This is the vertical ram of a gantry loader, which carries a 50 kg payload and a 16 kg tool plate at its foot. Heights are from the foot.
- Guide rails on left and right, 28 wide, from 109 to 1,149, seated 57 from the axis; 13 M6 screws every 80.
- Rack on the front, 24 square, from 163 to 1,163, seated 58 from the axis, its back 39 to the right; eight M6 every 125 and a dowel.
- A cap at 1,241. Blocks are screwed on with four M8 each (50 x 48), centred 44 from each end: on all four faces at the foot, left and right at the head.
- An air hose and a cable come down inside and leave at the back, at 44.
- Two position flags on the left, 40 forward of the axis, centred at 251 and 977; two M4 each, one above the other, 28 apart on the lower flag and 60 on the upper.
- The tool plate is located by two 5 mm pins.
- Sideways 2 m/s² with the foot 745 below the lowest bearing: bend less than 0.05.
- 120 a year.

Lines inside and low weight both ask for a tube. I take hot-finished S235, 120 x 120 x 10 mm, sawn to 1,241 mm. The side force is 66 x 2 = 132 N, and 132 x 745³ / (3 x 210,000 x 7.7e6) gives 0.01 mm.

A rolled tube isn't flat enough for rails, so their seats are milled 3 mm deep and the rack's 2 mm. Each seat is 3 mm wider than its part, which lies against one edge as a shoulder. Under the rails 7 mm of wall remain, still more than one diameter of M6 thread.

The foot is milled square, and two pin holes, 10 mm deep, sit in the thickness of the wall. At the back an oblong window, 62 x 26 mm, lets hose and cable out. All block threads are M8 through the full 10 mm. The front also has a 12 mm hole and two spare M5 threads. The seats stay free of paint.

The part in FreeCAD (millimetres):

```python
"""Ram tube."""

import FreeCAD as App
import Part
from FreeCAD import Vector


def grid(us, vs):
    return [(u, v) for u in us for v in vs]


def row(first, pitch, count):
    return [first + k * pitch for k in range(count)]


def both(half, middle=0):
    return [middle - half, middle + half]


BREAK = 0.5  # lead-in of bores and ends


class Z_GUIDE:
    w = 28
    length = 1040
    first = 40
    pitch = 80
    count = 13


RACK = 24
RACK_HOLE = 8
RACK_PITCH = 125
RACK_DOWEL = 6
Z_RACK_L = 1000
BUFFER_H = 20
BEAM_Z = 870
HOUSING_H = 395
HOUSING_V = 82.5
HOLDER_PROUD = 8
RAM = 120
RAM_WALL, RAM_R = 10, 16  # hot-finished, EN 10210, and straightened to 0.5
RAM_SKIM, RACK_SKIM, SEAT_RUNOUT, SEAT_R, SEAT_SPARE = 3, 2, 10, 5, 3  # the seats of its rails and rack
FOOT_PINS = list(zip(both((RAM - RAM_WALL) / 2), (0, 10)))
FOOT_PIN_D = 5
FOOT_PIN_DEEP = 10
TOOL_T = 25
BLOCK_H, BLOCK_HOLES = 88, grid(both(25), both(24))
HOUSING_Z = BEAM_Z + HOUSING_V
RAM_L = HOUSING_Z + HOUSING_H / 2 + HOLDER_PROUD + BUFFER_H + BLOCK_H - TOOL_T
Z_RAIL_AT, Z_RACK_AT, Z_RACK_U = 629, 663, 39
FACE_HOLE, FACE_HOLE_AT, SPARE_HOLES = 12, 466, grid([33], [113, 139])
Z_FLAG_Y = 40
Z_FLAGS = (251, 977)
FLAG_HOLES = grid(both(14), [0])
LONG_FLAG_HOLES = grid(both(30), [0])
PORTS = grid(both(18), [0])
PORT_WINDOW = 26


def shifted(spots, by):
    return [(u + by[0], v + by[1]) for u, v in spots]


def rail_holes(guide):
    return row(guide.first - guide.length / 2, guide.pitch, guide.count)


def rack_holes(length):
    return row((RACK_PITCH - length) / 2, RACK_PITCH, length // RACK_PITCH)


def rack_dowel(length):
    """A rack's back lies on the shoulder of its seat, so one dowel fixes it."""
    return length / 2 - RACK_PITCH / 4


FOOT_TAPS, HEAD_TAPS = shifted(BLOCK_HOLES, (0, BLOCK_H / 2)), shifted(BLOCK_HOLES, (0, RAM_L - BLOCK_H / 2))
Z_RAIL_TAPS = grid([0], [Z_RAIL_AT + v for v in rail_holes(Z_GUIDE)])
Z_RACK_TAPS = grid([Z_RACK_U - RACK_HOLE], [Z_RACK_AT + v for v in rack_holes(Z_RACK_L)])
Z_RACK_PINS = [(Z_RACK_U - RACK_HOLE, Z_RACK_AT - rack_dowel(Z_RACK_L))]
Z_FLAG_TAPS = [(-Z_FLAG_Y, z + u) for z, spots in zip(Z_FLAGS, (FLAG_HOLES, LONG_FLAG_HOLES)) for u, _ in spots]
RAIL_SEAT = (SEAT_SPARE / 2, Z_RAIL_AT, Z_GUIDE.w + SEAT_SPARE, Z_GUIDE.length + 2 * SEAT_RUNOUT)  # middle, width, length
RACK_SEAT = (Z_RACK_U - (RACK + SEAT_SPARE) / 2, Z_RACK_AT, RACK + SEAT_SPARE, Z_RACK_L + 3 * SEAT_RUNOUT)


def facing(way, at=0):
    """The face square to an axis, such as "-Y", that lies at that coordinate; with the place of a spot on it, given in the other two coordinates, and the direction into the part."""
    axis = "XYZ".index(way[1])
    inward = Vector(*[(way[0] == "-") * 2 - 1 if k == axis else 0 for k in range(3)])
    return lambda spot: (Vector(*spot[:axis], at, *spot[axis:]), inward)


def holes(face, spots, d, deep):
    return [Part.makeCylinder(d / 2, deep, *face(spot)) for spot in spots]


def lead_in(face, spots, d, size=BREAK):
    return [Part.makeCone(d / 2 + size, d / 2 - size, 2 * size, *face(spot)) for spot in spots]


def rounded_box(size, corner, radius, axis):
    """A box with its four edges along the axis rounded."""
    box = Part.makeBox(*size, corner)
    edges = [e for e in box.Edges if abs(e.tangentAt(e.FirstParameter).dot(axis)) > 0.9]
    return box.makeFillet(radius, edges)


def square_tube(size, wall, radius, length):
    bore = size - 2 * wall
    outside = rounded_box((size, size, length), Vector(-size / 2, -size / 2, 0), radius, Vector(0, 0, 1))
    inside = rounded_box((bore, bore, length), Vector(-bore / 2, -bore / 2, 0), radius - wall, Vector(0, 0, 1))
    return outside.cut(inside)


def port_window(y, v=0):
    u, r = PORTS[1][0], PORT_WINDOW / 2
    a, b = Vector(-u, y, v - r), Vector(u, y, v - r)
    c, d = Vector(u, y, v + r), Vector(-u, y, v + r)
    return Part.Face(Part.Wire([
        Part.LineSegment(a, b).toShape(),
        Part.Arc(b, Vector(u + r, y, v), c).toShape(),
        Part.LineSegment(c, d).toShape(),
        Part.Arc(d, Vector(-u - r, y, v), a).toShape(),
    ]))


def make_ram_tube():
    half = RAM / 2
    left, right, front, back = facing("-X", -half), facing("+X", half), facing("-Y", -half), facing("+Y", half)
    tube = square_tube(RAM, RAM_WALL, RAM_R, RAM_L)

    # milled seats
    u, v, width, length = RAIL_SEAT
    for x in (half - RAM_SKIM, -half):
        tube = tube.cut(rounded_box((RAM_SKIM, width, length), Vector(x, u - width / 2, v - length / 2), SEAT_R, Vector(1, 0, 0)))
    u, v, width, length = RACK_SEAT
    tube = tube.cut(rounded_box((width, RACK_SKIM, length), Vector(u - width / 2, -half, v - length / 2), SEAT_R, Vector(0, 1, 0)))

    cuts = []
    for side in (left, right):
        cuts += holes(side, Z_RAIL_TAPS, 6, RAM_WALL)
        cuts += holes(side, FOOT_TAPS + HEAD_TAPS, 8, RAM_WALL)
    cuts += holes(left, Z_FLAG_TAPS, 4, RAM_WALL)
    cuts += holes(front, Z_RACK_TAPS, 6, RAM_WALL)
    cuts += holes(front, Z_RACK_PINS, RACK_DOWEL, RAM_WALL)
    cuts += holes(front, SPARE_HOLES, 5, RAM_WALL)
    cuts += holes(front, [(0, FACE_HOLE_AT)], FACE_HOLE, RAM_WALL)
    for side in (front, back):
        cuts += holes(side, FOOT_TAPS, 8, RAM_WALL)
    cuts.append(port_window(half, BLOCK_H / 2).extrude(Vector(0, -RAM_WALL, 0)))
    cuts += holes(facing("-Z"), FOOT_PINS, FOOT_PIN_D, FOOT_PIN_DEEP)
    tube = tube.cut(cuts)
    tube = tube.cut(lead_in(facing("-Z"), FOOT_PINS, FOOT_PIN_D))
    points = [Part.makeCone(FOOT_PIN_D / 2, 0, 0.3 * FOOT_PIN_D, Vector(*spot, FOOT_PIN_DEEP)) for spot in FOOT_PINS]
    return tube.cut(points)  # the drill's point


result = make_ram_tube()
Part.show(result)
```
